Our floor-standing cooker has a welded base, and I need the member that ties its left and right halves together, one at the front and one at the back. Four base rails, 40 mm square, butt against its side. From the centre of the leftmost rail the others are at 98.8, 891.2 and 1150 mm. All lie with their undersides 100 mm above the floor, and at the front a sheet floor passes over at 147 mm.

The long gap in the middle is the open bay, so nothing supports you there. On an uneven floor one of the four feet may hang free, and then about 800 N has to cross that gap, with both ends held by the rail pairs. The base is hosed down daily. We need 400 a year.

The rails are square and butt on from the side, so I want a flat face of the same height: 40 x 40 square tube, laid level with them. It is 1190 long, which brings its ends flush with the outer faces of the outer rails.

The load case sets the wall. With both ends held, 800 N over 792 mm gives 800 x 792 / 2 = 317 N m. A 1.5 mm wall with 3 mm corners has a section modulus of about 2750 mm3, so the stress is 115 MPa, a little over half of what 304 stands before it yields. The tube's top is at 140, which leaves 7 mm under the sheet floor.

304 takes the daily water and welds without fuss. The piece is a straight saw cut with no holes, and it is capped before it goes into the frame; the rails are located in the welding fixture, and all the welds are passivated afterwards.

With open ends, hose water would get in and stand in the level tube. So each end has a cap of 1.5 mm 304 sheet, 36.4 mm square with 1.5 mm corners, set in flush and welded tight all round; the length over the caps is 1190. The opening is 37 mm, which leaves 0.3 mm all round to clear the tube's inner seam, and the weld fills it. The last few millimetres of the second cap's weld are closed once the tube has cooled, or the warm air inside blows through them.

CAD program (build123d, mm):

```python
"""Cross beam, drawn upright: z runs along it from its left end, and the centre of the leftmost rail is at z = 20. The end caps are drawn welded in."""

from build123d import *

BAY = 375  # half the width between the cabinets
LEFT_W, RIGHT_W = 145, 305
TUBE, TUBE_WALL, TUBE_R = 40, 1.5, 3
CAP_T = 1.5  # end caps, set in flush; each is cut 36.4 square, and its weld fills the rest of the opening
FRAME_LEFT, FRAME_RIGHT = -BAY - LEFT_W + 5, BAY + RIGHT_W - 5
CUT = Mode.SUBTRACT
length = FRAME_RIGHT - FRAME_LEFT

with BuildPart() as part:
    with BuildSketch():
        RectangleRounded(TUBE, TUBE, TUBE_R)
    extrude(amount=length)
    with BuildSketch(Plane.XY.offset(CAP_T)):
        RectangleRounded(TUBE - 2 * TUBE_WALL, TUBE - 2 * TUBE_WALL, TUBE_R - TUBE_WALL)
    extrude(amount=length - 2 * CAP_T, mode=CUT)  # the hollow between the caps

result = part.part
```
